- Spaces a circuit board from a motor's end shield, places its sensors and holds a snap-on cover.
- Datum: the board's motor side, heights toward the motor; angles counter-clockwise from the shaft end.
- Board: 40 mm, bore 17 mm, 1 mm thick; tongue 22.8 mm wide to R27.4 at 270°, with a connector pulled by 10 N away from the motor.
- Shield: floor at 2 mm, with openings 0.15 mm clear of the Hall seats all round and notches at the pins; central cup 14.7 mm, outer wall 38.4 mm. Board and shield have 2.1 mm dowel holes at R16, 307°.
- Three M2 screws: R15.5, at 72, 215 and 325°; 2.7 x 0.4 mm collars stand out of the shield.
- Hall sensors: 4 mm wide, 1.5 mm thick, R10.1, at 12, 52 and 92°, undersides at 2.3 mm; three leads each at R12.6, 1.27 mm apart.
- Encoder sensor on the board's other side: four leads at R15.2, 348°, 1.27 mm apart, with tails up to 0.8 mm.
- Phase pins: 1 mm, R18.2, at 107, 147 and 187°, with 1.6 mm solder sleeves down to 1.7 mm.
- Cover loops: bars at R20.45, 3.35 mm high, at 87, 207 and 327°; 8.4 mm wide, with 5.6 mm windows.
- Cover rim: inside R20.4, up to 0.9 mm. Two cover ribs bear on the tongue's other side.
- Can rim at 4.8 mm.
- 500,000 a year.

So many positions belong together that one moulding is the surest way to hold them. PBT with 30 % glass stays stiff and bears short soldering heat.

A 1 mm web lies against the shield, and three 4.8 mm bosses carry the screws' clamping straight to the board. Counterbores clear the shield's collars. A 2 mm dowel runs through both neighbours and sets the angle.

Each sensor has a raised seat with walls 4.1 mm apart and lead-ins, so it is square before soldering. The pins drop through funnels into 1.2 mm holes. Wells 2.9 mm square give their solder sleeves room.

Outside, a ring of R21 stops at 4.5 mm, 0.3 mm short of the can. Its three hooks reach R20.9, a 0.45 mm catch for the loops. At 270° a roof 25.2 mm wide covers the tongue, and a rib under it backs the board. The connector's pull goes the other way, into the cover's ribs, and the loops bring it to the hooks. The mould parts at the hooks' crests, so they need no slides.

The part in CadQuery (millimetres):

```python
"""Holder. The ring under the can: a web that seats the board and the Hall sensors, the hood's roof, and three hooks.

The part is built from the board's motor side, z toward the motor. FACE_Z, BOARD_Z, BOARD_TOP, SHIELD_Z, BAR_Z
and the heights of stack and rotor count from the cover's back, 14.5 lower.
"""

from math import cos, radians, sin, tan
import cadquery as cq

FACE_Z = 34  # mounting face
PATTERN_TURN = -3  # threads and clips against the hood
HOOD_AT = 270
DRAFT = 1
KEY_PLAY = 0.05  # a side, at keys, dowels and pilots
LEAD_IN = 0.3
ROOT_R = 0.4  # inside corners of the mouldings
REAR_BEARING = (5, 13, 4, 6.6, 7.6, 11.2)  # 695ZZ
SEAT_STOCK = 0.15
MOUNT_ANGLES = [HOOD_AT + PATTERN_TURN + a for a in (-60, 0, 60, 180)]
SCREW_ENTRY, SCREW_CLEAR = 4, 0.5  # the host's screws may enter 4 (M3 x 6 through 2) and then clear the winding's crown
SLOTS = 9
PITCH = 360 / SLOTS
FIRST_TOOTH = (MOUNT_ANGLES[0] + PITCH / 2) % PITCH  # three of the threads lie over the gaps between coils
TOOTH_ANGLES = [FIRST_TOOTH + k * PITCH for k in range(SLOTS)]
CAP_T = 0.6
COIL_BUILD = 1.9
STATOR_SEAT_DEPTH = SCREW_ENTRY + SCREW_CLEAR + COIL_BUILD + CAP_T
STACK_TOP = FACE_Z - STATOR_SEAT_DEPTH
PIN_R, PIN_ANGLES = 18.2, TOOTH_ANGLES[2:5]  # the phase pins, on the stator's yoke
MAGNET_H = 8
ROTOR_TOP = STACK_TOP + 0.5  # the magnet's longer overhang is at the back, for the Hall sensors
ROTOR_Z = ROTOR_TOP - MAGNET_H
BOARD_Z, BOARD_T, BOARD_D = 13.5, 1, 40
BOARD_TOP = BOARD_Z + BOARD_T
BOARD_BORE = 17
SCREW_R, SCREW_ANGLES = 15.5, (72, 215, 325)
SCREW_L = 4
SCREW_HOLE = 2.2
PIN_HOLE = 1.2
DOWEL_AT, DOWEL_R, DOWEL_D = 307, 16, 2  # on the holder; it clocks the holder on the end shield and the board on the holder
SHEET = 1
SHIELD_Z = BOARD_Z + SCREW_L - SHEET
CUP_D = REAR_BEARING[1] + 2 * (SHEET - SEAT_STOCK)
NUT_D, NUT_H = 2.7, 0.4  # the screws run in collars, extruded from the metal of their own holes
HALL_SHIFT = 5  # from the slot's middle: a delta winding is switched 30 electrical degrees from there
HALL_ANGLES = [a - PITCH / 2 + HALL_SHIFT for a in TOOTH_ANGLES[:3]]
HALL_BODY = (3.15, 4, 1.5)  # flat TO-92, leads formed square in a die
HALL_GAP = 1.2
HALL_LEAD_R = 12.6
HALL_SEAT = ROTOR_Z - HALL_GAP - HALL_BODY[2] - BOARD_TOP  # the floor of the holder's pocket, above the board
TOWER_X = (8.5, 10.4, 13.9)
TOWER_WALL = 0.85
TOWER_H = 1
LEAD_SLOT = (1, 3.5)
FORK_AT = 348
FORK_NOSE_R = 9.4
FORK_BODY = (7, 6, 10)
FORK_R = FORK_NOSE_R + FORK_BODY[0] / 2
FORK_LEAD_X = 2.3
FORK_WINDOW = (2.2, 6)
HOOD_Y = 28.7
ROOF_W, ROOF_BEVEL, ROOF_WALL = 25.2, 40, 1
ROOF_STEP, ROOF_STEP_H = 0.08, 0.8
MARK_D, MARK_DEPTH, MARK_PITCH, MARK_Y = 2.9, 0.2, 8.7, 23.5  # ejector seats
HOLDER_R, HOLDER_H, SPIGOT_R, SPIGOT_H = 21, 4.5, 20.3, 1.2
HOLDER_INSIDE_R, HOLDER_BORE_R, WEB_T, BOARD_PLAY = 19.1, 19.3, 1, 0.2
WEB_TOP = SHIELD_Z - BOARD_TOP
ROOF_TOP, ROOF_T = 3, 1.2
HOLDER_PARTING = ROOF_TOP - ROOF_T / 2
NECK_R, NECK_ARC = 20.2, 75  # the ring is set back above the roof
BOSS_D, NUT_PLAY = 4.8, 0.1
WELL_W, WELL_DRAFT, WELL_WALL, WELL_LIFT, FUNNEL_D = 2.9, 3, 0.85, 0.2, 2  # room for each pin's wrap, with a funnel in its floor
RIB_Y = 23.8
RIB_T = 0.9
CLIP_ANGLES = [HOOD_AT + PATTERN_TURN + a for a in (-60, 60, 180)]
BAR_Z = 17.85
HOOK_R, HOOK_ARC, BAY_ARC, BAY_FOOT_R = 20.9, 14, 29, 20.1


def polar(r, angle):
    return r * cos(radians(angle)), r * sin(radians(angle))


def ring_of(r, angles):
    """Places on a circle, each with its x pointing outward."""
    return cq.Workplane("XY").pushPoints(
        [cq.Location(cq.Vector(*polar(r, a), 0), cq.Vector(0, 0, 1), a) for a in angles])


def lean(height, angle=DRAFT):
    return height * tan(radians(angle))


def outline(points):
    """A polygon; a third number rounds that corner."""
    sketch = cq.Sketch().face(cq.Wire.makePolygon([cq.Vector(*p[:2]) for p in points], close=True))
    for x, y, radius in (p for p in points if len(p) == 3):
        sketch = sketch.vertices(cq.selectors.NearestToPointSelector((x, y, 0))).fillet(radius).reset()
    return sketch


def turned(points, angle=0, arc=360):
    """An outline of (radius, z) points, revolved from that angle on."""
    body = cq.Workplane("XZ").placeSketch(outline(points)).revolve(arc, (0, 0, 0), (0, 1, 0))
    return body.rotate((0, 0, 0), (0, 0, 1), angle)


def drafted(sketch, z0, z1, angle=DRAFT):
    """The sketch extruded from z0 to z1, narrowing as it goes."""
    prism = cq.Workplane("XY").placeSketch(sketch).extrude(abs(z1 - z0), taper=angle)
    if z1 < z0:
        prism = prism.mirror("XY")
    return prism.translate((0, 0, z0))


def hall_tower():
    """A Hall sensor's seat on the web: a floor for its body, and walls with lead-ins that set its angle."""
    (nose, walls, back), half, top = TOWER_X, HALL_BODY[1] / 2 + KEY_PLAY, HALL_SEAT + TOWER_H
    narrow, wide = HALL_BODY[1] / 2, half + TOWER_WALL
    plan = [(nose, -narrow, ROOT_R), (walls, -wide), (back, -wide, ROOT_R),
            (back, wide, ROOT_R), (walls, wide), (nose, narrow, ROOT_R)]
    side = [(half, HALL_SEAT), (half, top - LEAD_IN), (half + lean(LEAD_IN, 30), top)]
    return (
        drafted(outline(plan), WEB_TOP, top)
        .cut(cq.Workplane("XY", origin=(0, 0, HALL_SEAT)).box(2 * walls, 4 * half, TOWER_H, centered=(True, True, False)))
        .cut(cq.Workplane("YZ").polyline(side + [(-y, z) for y, z in reversed(side)]).close().extrude(back))
    )


part, web, pilot, hub, nose = HOLDER_PARTING, WEB_TOP - WEB_T, CUP_D / 2 + KEY_PLAY, BOARD_BORE / 2 - KEY_PLAY, -BOARD_T
hook_top, outside, middle, ceiling = BAR_Z - BOARD_TOP, HOLDER_R + 1, WEB_TOP - WEB_T / 2, ROOF_TOP - ROOF_T

r = BOSS_D / 2
boss = turned([(0, 0), (r - lean(web), 0), (r, web, ROOT_R), (r + 2 * ROOT_R, web), (r + 2 * ROOT_R, middle), (0, middle)])

dowel = (
    cq.Workplane("XY", origin=(*polar(DOWEL_R, DOWEL_AT), nose))
    .circle(DOWEL_D / 2)
    .extrude(WEB_TOP + SHEET - nose)
    .edges("%CIRCLE")
    .chamfer(LEAD_IN)
)

# roof
roof = cq.Sketch().push([(0, -HOOD_Y / 2)]).rect(ROOF_W, HOOD_Y)
pocket = drafted(cq.Sketch().rect(ROOF_W - 2 * ROOF_WALL, 2 * (HOOD_Y - ROOF_WALL)), nose, ceiling)
rib = cq.Sketch().push([(0, -RIB_Y)]).rect(ROOF_W - ROOF_WALL, RIB_T)
step = (
    cq.Workplane("XY", origin=(0, ROOF_STEP - HOOD_Y + lean(part) - 1, nose))
    .box(ROOF_W, 1, ROOF_STEP_H, centered=(True, False, False))
)
holder = (
    drafted(roof, part, nose)
    .union(drafted(roof, part, ROOF_TOP, ROOF_BEVEL))
    .cut(pocket.edges("not <Z").fillet(ROOT_R))
    .union(drafted(rib, ceiling, 0))
    .cut(step)
    .cut(cq.Workplane("XY").circle(BOARD_D / 2 + BOARD_PLAY).extrude(HOLDER_H, both=True))
)

# ring, web and hub
ring = turned([
    (HOLDER_INSIDE_R, 0), (SPIGOT_R - lean(SPIGOT_H, 10), 0), (SPIGOT_R, SPIGOT_H), (HOLDER_R - lean(part - SPIGOT_H), SPIGOT_H), (HOLDER_R, part),
    (HOLDER_R - lean(HOLDER_H - part), HOLDER_H), (HOLDER_BORE_R + lean(HOLDER_H - WEB_TOP), HOLDER_H), (HOLDER_BORE_R, WEB_TOP, 2 * ROOT_R),
    (pilot + LEAD_IN, WEB_TOP), (pilot, WEB_TOP - LEAD_IN), (pilot, middle), (pilot + lean(middle - nose, DRAFT / 2), nose),
    (hub - lean(-nose, 10), nose), (hub, 0), (hub + lean(web, DRAFT / 2), web, ROOT_R), (HOLDER_INSIDE_R - lean(web), web, ROOT_R)])
ring = ring.cut(turned(
    [(NECK_R, ROOF_TOP), (outside, ROOF_TOP), (outside, HOLDER_H), (NECK_R - lean(HOLDER_H - ROOF_TOP), HOLDER_H)],
    HOOD_AT + PATTERN_TURN - NECK_ARC / 2, NECK_ARC))
for angle in CLIP_ANGLES:  # a bay for each loop, and its hook
    ring = ring.cut(turned(
        [(BAY_FOOT_R, 0), (outside, 0), (outside, HOLDER_H), (SPIGOT_R - lean(HOLDER_H - part), HOLDER_H), (SPIGOT_R, part)],
        angle - BAY_ARC / 2, BAY_ARC))
    ring = ring.union(turned(
        [(BOARD_D / 2, 0), (SPIGOT_R - lean(SPIGOT_H, 10), 0), (HOOK_R, part), (HOOK_R - lean(hook_top - part), hook_top), (BOARD_D / 2, hook_top)],
        angle - HOOK_ARC / 2, HOOK_ARC))
holder = holder.union(ring)

# seats and windows of the sensors
tower = hall_tower().val()
holder = (
    holder
    .union(ring_of(0, HALL_ANGLES).eachpoint(lambda loc: tower.moved(loc)))
    .cut(ring_of(HALL_LEAD_R, HALL_ANGLES).rect(*LEAD_SLOT).extrude(HALL_SEAT).edges("|Z").fillet(LEAD_IN))
    .cut(ring_of(FORK_R + FORK_LEAD_X, [FORK_AT]).rect(*FORK_WINDOW).extrude(WEB_TOP).edges("|Z").fillet(ROOT_R))
)

# screw bosses and dowel
holder = (
    holder
    .union(ring_of(SCREW_R, SCREW_ANGLES).eachpoint(lambda loc: boss.val().moved(loc)))
    .copyWorkplane(cq.Workplane("XY", origin=(0, 0, WEB_TOP)))
    .pushPoints([polar(SCREW_R, a) for a in SCREW_ANGLES])
    .cboreHole(SCREW_HOLE, NUT_D + 2 * NUT_PLAY, NUT_H + NUT_PLAY / 2, WEB_TOP)
    .union(dowel)
)

# pin wells
well = WELL_W / 2 + WELL_WALL
inner, outer = PIN_R - well, PIN_R + WELL_W / 2
well_wall = drafted(cq.Sketch().rect(outer - inner, 2 * well).vertices().fillet(ROOT_R), middle, WELL_LIFT)
pin_well = (
    drafted(cq.Sketch().rect(WELL_W, WELL_W), HOLDER_H, web, WELL_DRAFT)
    .edges("not (<Z or >Z)")
    .fillet(ROOT_R)
)
holder = (
    holder
    .union(ring_of((inner + outer) / 2, PIN_ANGLES).eachpoint(lambda loc: well_wall.val().moved(loc)))
    .cut(ring_of(PIN_R, PIN_ANGLES).eachpoint(lambda loc: pin_well.val().moved(loc)))
    .copyWorkplane(cq.Workplane("XY", origin=(0, 0, web)))
    .pushPoints([polar(PIN_R, a) for a in PIN_ANGLES])
    .cskHole(PIN_HOLE, FUNNEL_D, 90, web)
)

# ejector seats
holder = (
    holder
    .copyWorkplane(cq.Workplane("XY", origin=(0, -MARK_Y, ROOF_TOP)))
    .rarray(MARK_PITCH, 1, 3, 1)
    .hole(MARK_D, MARK_DEPTH)
)

result = holder
```
